Design the guard for an electromagnetic brake on the back of a spindle head, 200 a year. From the rear wall outward, the brake's fixed flange is 125 mm across and 4 mm thick, and its rotating hub is 90 mm across and ends at 38 mm. The spindle's 35 mm tail, chamfered 1 mm, ends at 40 mm.

Beyond the tail stand a drawbar's 30 mm washer and 24 mm screw head, which must stay within reach of a key. Four M5 threads through the 12 mm wall lie on a 144 mm circle, at top, bottom and sides. The guard carries no working load, but meets knocks, oil splash and the warmth of a 20 W coil.

Everything inside is round and on one axis, so a cup turned from 6061 aluminium bar suits 200 a year without a forming tool. Aluminium also carries the coil's heat outward.

The 126 mm bore clears the brake flange by 0.5 mm all round. Side wall, end wall and rim are each 4 mm thick, enough for knocks. The rim is 156 mm across to take the 144 mm screw circle, and its 5.5 mm holes let M5 x 12 screws reach 8 mm into the wall. A 37 mm opening passes the drawbar washer with 3.5 mm a side, so the drawbar can be worked with the guard on.

The tail, not the washer, sets the size of that opening. The inside is 40 mm deep, level with the spindle's end. A 32 mm opening would pass the washer, but the end wall would then overlap the tail's 33 mm end face by 0.5 mm a side, with no running gap. At 37 mm the opening clears the 35 mm tail by 1 mm a side.

The model, in CadQuery:

```python
"""Rear cap."""

import cadquery as cq

CAP_BORE, CAP_DEEP, CAP_T, CAP_PCD, CAP_HOLE = 126, 40, 4, 144, 37  # the hole clears the spindle's 35 mm tail

rim, wall, top = CAP_PCD + 12, CAP_BORE + 2 * CAP_T, CAP_DEEP + CAP_T

flange = cq.Workplane("XY").circle(rim / 2).extrude(CAP_T).faces(">Z").edges().chamfer(0.5)
cup = cq.Workplane("XY").circle(wall / 2).extrude(top).faces(">Z").edges().chamfer(2)
bore = cq.Workplane("XY").circle(CAP_BORE / 2).extrude(CAP_DEEP)

result = (
    flange.union(cup)
    .cut(bore)
    .cut(cq.Workplane("XY").circle(CAP_HOLE / 2).extrude(top))
    .cut(cq.Workplane("XY").polarArray(CAP_PCD / 2, 0, 360, 4).circle(2.75).extrude(CAP_T))
)
```
